- Upper half of the control pod round a truck's handle tube. It holds the joystick and takes the hand's push at full tilt. 300 a year.
- Datum: pod centre on the tube's axis; x along the tube, z up.
- Tube 25.4 mm. Grips, 34 mm across, start at x ±72.
- Lower half: joint at z 0; four M3 screws from below at x ±30, y ±18.5.
- Light rings: 6 mm wide, 50 mm bore, 58 mm outside, from x ±43 outward. LED strips on the tube must shine into them.
- Circuit board 62 x 27 mm, top face at z 17.6, two holes at x ±19; 2.9 mm tapping screws from below.
- Joystick: body 17 mm square up to z 28; lever 5 mm thick, pivot at z 24, to stop at 20 degrees each way.
- Knob: widest at z 51 with the lever upright. It comes down to z 35.4 at 20 degrees, to z 34.6 at 25 degrees and to z 34.2 at 27 degrees.

This shell locates a board, a joystick and two light rings, so it has many small features that one moulding gives at once. ABS with 2.5 mm walls is tough enough for a handle.

The barrel is 56 mm across. A turret rises to z 34, just under the tilted knob. Its roof has a square opening of 12.7 mm. At 20 degrees the lever's side is 10 × tan 20° + 2.5 / cos 20° = 6.3 mm off centre at the roof's top, so it meets the opening's edge. The shell then ends the travel, but the joystick is loaded too. The edge touches the lever 10 × cos 20° + 6.3 × sin 20° = 11.6 mm from the pivot, and the hand pushes 27 mm from it. The edge so bears 27 / 11.6 = 2.3 times the push, and the pivot holds back the other 1.3 times. The joystick's rating must cover that before it is ordered.

The opening's corners have a radius of 4 mm. The lever stops there at 25 degrees, and the knob clears the roof by 0.6 mm. With a radius of 2.5 mm, like the lever's, it would tilt to 27 degrees and leave only 0.2 mm, which tolerances can use up. A straight push still reaches 20 degrees; a diagonal one gives up about 2 degrees on each axis.

Two posts reach down to the board. Four bosses take M3 inserts and are cored to the outer wall, which limits sink marks. Grooves seat the light rings and are open to the LEDs except at two narrow bridges.

The parting face lies 0.2 mm above the joint, so the screws can close the halves on the tube. The gate is at an end, where the grip hides it.

CAD program (build123d, mm):

```python
"""Pod top."""

import math
from build123d import *

MOULD_DRAFT = 1
SIDES = (1, -1)  # left, right
BOARD_T = 1.6
BAR_D = 25.4
POD_D = 56
POD_END = 72
POD_END_D = 42
POD_WALL = 2.5
POD_SPLIT = 0.2
RING_X = 43
RING_W = 6
RING_BORE = 50
BRIDGE_Y = (9, 15)
MARK_D, MARK_X, MARK_Y = 3.5, 38, (-12, -4, 4, 12)
TURRET_D = 36
TURRET_Z = 34
POD_SCREWS = (60, 37)
POD_BOARD_Z = 16
POD_BOARD_SCREWS = 38
GATE = 12.7
GATE_R = 4  # keeps the knob off the roof when the lever is in a corner
CUT = Mode.SUBTRACT


def grid(dx, dy, x=0, y=0):
    """The corners of a hole pattern; a pitch of 0 gives one row."""
    return sorted({(x + i * dx / 2, y + j * dy / 2) for i in SIDES for j in SIDES})


def chamfered(outline):
    """The corners of a turned outline, with its chamfers cut."""
    points = []
    for before, here, after in zip(outline[-1:] + outline, outline, outline[1:] + outline[:1]):
        corner = Vector(here[:2])
        points += [corner + (Vector(n[:2]) - corner).normalized() * here[2] for n in (before, after)] if here[2:] else [corner]
    return [(p.X, p.Y) for p in points]


def half_section(outline):
    with BuildSketch(Plane.XZ) as section:
        with BuildLine():
            Polyline(chamfered(outline), close=True)
        make_face()
    return section.sketch


def both_sides(half):
    """A middle line that is the same to the left and right, from its right half."""
    return [(-u, v) for u, v in half[::-1]] + half


def discs(plane, d, points):
    with BuildSketch(plane) as sketch:
        with Locations(*points):
            Circle(d / 2)
    return sketch.sketch


RING_NEAR, RING_FAR, RING_SEAT = RING_X - 0.3, RING_X + RING_W + 0.3, RING_BORE / 2 - 0.1


def pod_profile(half):
    """A section along the top bar, the same to the left and right."""
    with BuildSketch() as section:
        with BuildLine():
            Polyline(both_sides(half + [(half[-1][0], 0)]), close=True)
        make_face()
    return section.sketch


def pod_outside(side):
    """The pod as a solid: a barrel with a groove for each light ring, and on top the joystick's turret."""
    r = POD_D / 2
    with BuildPart() as body:
        revolve(pod_profile([(RING_NEAR - 0.2, r), (RING_NEAR, RING_SEAT), (RING_FAR, RING_SEAT), (RING_FAR + 0.2, r), (RING_FAR + 6, r - 1), (POD_END - 0.2, POD_END_D / 2), (POD_END, BAR_D / 2)]), Axis.X)
        if side > 0:
            revolve(half_section([(0, 18), (TURRET_D / 2 + 2, 18), (TURRET_D / 2 - 1, TURRET_Z, 1.5), (0, TURRET_Z)]), Axis.Z)
            with Locations(*[(s * MARK_X, y, math.sqrt(r ** 2 - y ** 2) + MARK_D / 2 + 0.4) for s in SIDES for y in MARK_Y]):
                Sphere(MARK_D / 2 + 1, rotation=(0, 90, 0), mode=CUT)  # indicator dimples
        split(bisect_by=Plane.XY.offset(side * POD_SPLIT), keep=Keep.TOP if side > 0 else Keep.BOTTOM)
    return body.part


def pod_half(side):
    """A half shell round the top bar, with four screw bosses."""
    r, w, outside = POD_D / 2 - POD_WALL, POD_WALL, pod_outside(side)
    with BuildPart() as half:
        add(outside)
        revolve(pod_profile([(RING_NEAR - w - 0.4, r), (RING_NEAR - w, RING_SEAT - w), (RING_FAR + w, RING_SEAT - w), (RING_FAR + w + 0.4, r - 0.4), (RING_FAR + 5.5, r - 1), (POD_END - w - 0.3, POD_END_D / 2 - 1.5), (POD_END - w, BAR_D / 2)]), Axis.X, mode=CUT)
        Cylinder(BAR_D / 2, 3 * POD_END, rotation=(0, 90, 0), mode=CUT)
        with BuildSketch(Plane.XY.offset(side * POD_SPLIT)):
            with Locations(*grid(*POD_SCREWS)):
                Circle(4 if side > 0 else 4.3)
            with Locations(*grid(POD_SCREWS[0], POD_SCREWS[1] + 12)):
                Rectangle(1.2, 8)
        extrude(amount=side * POD_D / 2, taper=-MOULD_DRAFT)
        add(outside, mode=Mode.INTERSECT)
        with BuildSketch():  # each groove is open to its light strip, but for two bridges
            with Locations(*grid(2 * RING_X + RING_W, 0)):
                Rectangle(RING_W - 0.2, 2 * BRIDGE_Y[0])
                with Locations(*grid(0, BRIDGE_Y[1] + POD_D / 2)):
                    Rectangle(RING_W - 0.2, POD_D / 2 - BRIDGE_Y[1])
        extrude(amount=side * POD_D / 2, taper=MOULD_DRAFT, mode=CUT)
    return half.part


half, outside, posts = pod_half(1), pod_outside(1), Plane.XY.offset(POD_BOARD_Z + BOARD_T)
with BuildPart() as top:
    add(half)
    revolve(half_section([(0, 16), (TURRET_D / 2 - 0.2, 16), (TURRET_D / 2 - 3, TURRET_Z - POD_WALL), (0, TURRET_Z - POD_WALL)]), Axis.Z, mode=CUT)
    with BuildSketch(Plane.XY.offset(TURRET_Z)):  # this opening ends the lever's travel
        RectangleRounded(GATE, GATE, GATE_R)
    extrude(amount=-POD_WALL, mode=CUT)
    extrude(discs(posts, 6, grid(POD_BOARD_SCREWS, 0)), 13, taper=-MOULD_DRAFT)
    add(outside, mode=Mode.INTERSECT)
    extrude(discs(posts, 2.5, grid(POD_BOARD_SCREWS, 0)), 8.5, taper=MOULD_DRAFT, mode=CUT)
    with BuildPart(mode=CUT):  # cored down to the wall behind each insert
        extrude(discs(Plane.XY, 4, grid(*POD_SCREWS)), POD_D / 2, taper=MOULD_DRAFT / 2)
        Cylinder(POD_D / 2 - POD_WALL, 2 * POD_END, rotation=(0, 90, 0), mode=Mode.INTERSECT)

result = top.part
```
